- A prosthetic thumb is swung sideways by hand and stays put by friction. This piece stands between the friction face and the springs that load it, and must keep the swing from turning them.
- Datum: the axis of a 4 mm screw shank that passes through it.
- On one face: a dry fibre washer, 10 mm across with a 4.2 mm bore, which drags with 0.6 N m.
- On the other: disc springs of the same diameters, pressing with 530 N.
- Between the fibre washer and the springs: 1 mm along the shank, fixed by the screw's shoulder. A piece 0.1 mm thinner would cost about a sixth of the springs' push.
- Beside it: a flat aluminium wall, 5.03 mm from the axis and 10 mm wide, part of the fixed bracket.
- On the side away from the wall, nothing may stand out beyond 5 mm from the axis.
- Yearly need: 1,000.

The fixed wall is the only thing near enough to hold this piece still, so the washer is round on one side and square on the other. The square end lies 0.03 mm from the wall and is 10 mm wide, as wide as the wall. When the thumb drags, one corner bears about 4.5 mm from the middle, with 0.6 N m / 4.5 mm = 133 N. A round washer would turn with the thumb and work on the springs and the screw.

The rest follows the 5 mm radius of the springs and the fibre washer, so both are backed over their whole faces. The bore is 4.2 mm, free on the shank.

It is cut from 1 mm stainless sheet, which fills the room along the shank, spreads the springs' push over the fibre and doesn't rust in a dry joint. The two square corners are rounded to 0.5 mm. Laser cutting gives the outline without a punch tool.

The part in build123d (millimetres):

```python
"""Tab washer. Its square end lies against the bracket's spine, so that the swing doesn't turn the springs or the screw."""

import math
from build123d import *

SWING_HUB_R = 5
TAB_T = 1
DISC_BORE = 4.2


def outline(corners):
    """A flat face through corners (u, v) or (u, v, radius)."""
    edges, ends = [], []
    for before, here, after in zip(corners[-1:] + corners[:-1], corners, corners[1:] + corners[:1]):
        p, r = Vector(*here[:2]), here[2] if len(here) > 2 else 0
        a, b = (Vector(*before[:2]) - p).normalized(), (Vector(*after[:2]) - p).normalized()
        half = math.radians(a.get_angle(b)) / 2
        ends.append((p + a * (r / math.tan(half)), p + (a + b).normalized() * (r / math.sin(half) - r), p + b * (r / math.tan(half))) if r else (p, None, p))
    for (start, middle, end), following in zip(ends, ends[1:] + ends[:1]):
        if middle is not None:
            edges.append(Edge.make_three_point_arc(start, middle, end))
        if (following[0] - end).length > 1e-6:
            edges.append(Edge.make_line(end, following[0]))
    face = Face(Wire(edges))
    return face if face.normal_at().Z > 0 else -face


r = SWING_HUB_R
with BuildPart() as washer:
    with BuildSketch():
        add(outline([(-r, -r, 0.5), (r, -r, r - 0.01), (r, r, r - 0.01), (-r, r, 0.5)]))
        Circle(DISC_BORE / 2, mode=Mode.SUBTRACT)
    extrude(amount=TAB_T)

result = washer.part
```
